Two upright 8 mm rods guide a lift carriage above a flat plate. If the lift overruns, the carriage must land with its underside 40 above the plate, on a polyurethane washer on each rod, 14 across and 3 thick. Your part holds that washer up. The lift can push 200 N, and in a bad case it all lands on one rod. Space is short: a fixed bearing housing comes within 6.1 of the rod's axis over the lowest 9 mm, and a turning flag within 6.6 at about 31 up. 400 a year, two to a machine.

The washer alone would slide down the rod, so it gets a solid column beneath it: a tube 37 long, which is 40 less the washer.

The neighbours settle the outside. At 11 mm it clears the bearing housing by 0.6 and the turning flag by 1.1. The bore is 8.2, so the tube drops over the rod and needs no fixing.

That leaves a 1.4 mm wall with 42 mm² of section. All 200 N on one tube is under 5 MPa, so strength doesn't choose the material. I turn it from aluminium bar, bored and parted off in one chucking, which gives the square ends that let the carriage land level.

The model, in build123d:

```python
"""Stop sleeve. One on each rod carries a buffer, so that the carriage lands squarely and well above the swing flag."""

from build123d import *

PLATE_Z, PLATE_T = 126, 8
PLATE_TOP_Z = PLATE_Z + PLATE_T
LIFT_LOW = -15
LIFT_HIGH = 110
OVERRUN = 2
BUSH_FLANGE = 1
CARRIAGE_Z = 191
CARRIAGE_H = 28
BUFFER_T = 3
STOP_SLEEVE_D = 11
STOP_SLEEVE_BORE = 8.2
BUFFER_Z = (CARRIAGE_Z + LIFT_LOW - OVERRUN - BUFFER_T, CARRIAGE_Z + CARRIAGE_H + BUSH_FLANGE + LIFT_HIGH + OVERRUN)  # their undersides
UP = (Align.CENTER, Align.CENTER, Align.MIN)

with BuildPart() as sleeve:
    Cylinder(STOP_SLEEVE_D / 2, BUFFER_Z[0] - PLATE_TOP_Z, align=UP)
    Hole(STOP_SLEEVE_BORE / 2)

result = sleeve.part
```
